- Job: turn a knob's rotation into the push and pull that move a vise's jaw.
- Datum: the flat floor of the jaw's socket, z toward the knob.
- Socket: 10 mm diameter, 6 deep. Behind it, two half plates 2.5 thick (z = 6 to 8.5) leave an 8 mm hole. They slide in from the sides and may only pull, never carry clamping load.
- Nut: M14 x 2 right hand, 12 mm bore. It spans z = 75 to 101.5 with the jaws closed and z = 10 to 36.5 at full opening. The screw enters through it, socket end first.
- Knob: 10 mm bore, 17 deep, mouth 10.6. It seats on the screw and is fixed by a 4 mm cross pin 5 from its end. With the jaws closed, the vise's post ends at z = 102, and the knob must stay clear of it.
- Load: 4 kN push, 8 N m torque. Oiled by hand, some grit; 1,500 a year.

Turned from C45, with the thread cut against the tailstock. Tip and neck are then induction hardened, since the tip turns under load on the socket's floor.

The tip is 9.8 mm in diameter, so it passes the nut's bore. Behind it a 7 mm neck, 3.2 mm long, takes the half plates. With the tip on the floor, they have 0.2 mm free in front and 0.5 behind, so clamping never reaches them. The neck is the smallest section under the push: 4,000 N / 38.5 mm² = 104 MPa.

The thread runs from z = 9 to 112.5, which covers the nut at both ends of travel and seats the knob 10.5 mm clear of the post. Tip and shank are both smaller than the 11.5 mm root, so the threading tool runs out freely.

The shank is 9.97 mm in diameter and 15.5 long. It stops short of the knob's bore floor, so the knob seats on the shoulder and the pin holes line up.

CAD program (CadQuery, mm):

```python
"""Lead screw. The tip lies on z = 0."""

from math import radians, tan
import cadquery as cq

LEAD_IN = 0.5
SOCKET_D, SOCKET_DEPTH = 10, 6  # flat-floored bore for the screw's tip
THREAD_D, PITCH, THREAD_ANGLE = 14, 2, 60
CREST_D, ROOT_D, ROOT_FLAT = 13.8, 11.5, 0.4
PLAY, TIP_PLAY = 0.03, 0.2  # of the shank in the knob, and of the tip in the jaw
TIP_D, TIP_L = SOCKET_D - TIP_PLAY, SOCKET_DEPTH - TIP_PLAY
NECK_D, NECK_L = 7, 3.2
CENTRE_DEPTH, CENTRE_ANGLE = 2.5, 60  # centre hole in the tip, which also holds oil
THREAD_L = 103.5
THREAD_START = TIP_L + NECK_L
THREAD_END = THREAD_START + THREAD_L
THREAD_CHAMFER = 1.2
KNOB_BORE = 10
SHANK_D, SHANK_L = KNOB_BORE - PLAY, 15.5
PIN_D = 4
PIN_Z = 5
SHANK_SINK = 5.5  # leads the pin into the shank


def thread_turn(root_d, open_d, flat):
    """One turn of a thread's groove, starting on +x at z = 0."""
    mouth = flat + abs(open_d - root_d) * tan(radians(THREAD_ANGLE / 2))
    helix = cq.Wire.makeHelix(PITCH, PITCH, root_d / 2)
    return (
        cq.Workplane("XZ")
        .polyline([(root_d / 2, -flat / 2), (open_d / 2, -mouth / 2), (open_d / 2, mouth / 2),
                   (root_d / 2, flat / 2)])
        .close()
        .sweep(helix, isFrenet=True)
    )


groove = thread_turn(ROOT_D, THREAD_D, ROOT_FLAT)
screw = (
    cq.Workplane("XY", origin=(0, 0, THREAD_START))
    .circle(CREST_D / 2)
    .extrude(THREAD_L)
    .edges("%CIRCLE")
    .chamfer(THREAD_CHAMFER)
)
for d, start, length in ((TIP_D, 0, TIP_L), (NECK_D, TIP_L, NECK_L), (SHANK_D, THREAD_END, SHANK_L)):
    screw = screw.union(cq.Workplane("XY", origin=(0, 0, start)).circle(d / 2).extrude(length))
screw = screw.faces("<Z or >Z").edges().chamfer(LEAD_IN)
screw = screw.cut(
    cq.Workplane(obj=cq.Solid.makeCone(CENTRE_DEPTH * tan(radians(CENTRE_ANGLE / 2)), 0, CENTRE_DEPTH))
)
for plane, y in (("ZX", SHANK_D / 2), ("XZ", -SHANK_D / 2)):
    screw = (
        screw.copyWorkplane(cq.Workplane(plane, origin=(0, y, THREAD_END + PIN_Z)))
        .cskHole(PIN_D, SHANK_SINK, 90, depth=SHANK_D / 2)
    )
grooves = (
    cq.Workplane("XY")
    .pushPoints([(0, 0, THREAD_START + turn * PITCH) for turn in range(-1, round(THREAD_L / PITCH) + 1)])
    .eachpoint(lambda loc: groove.val().moved(loc))
)

result = screw.cut(grooves)
```
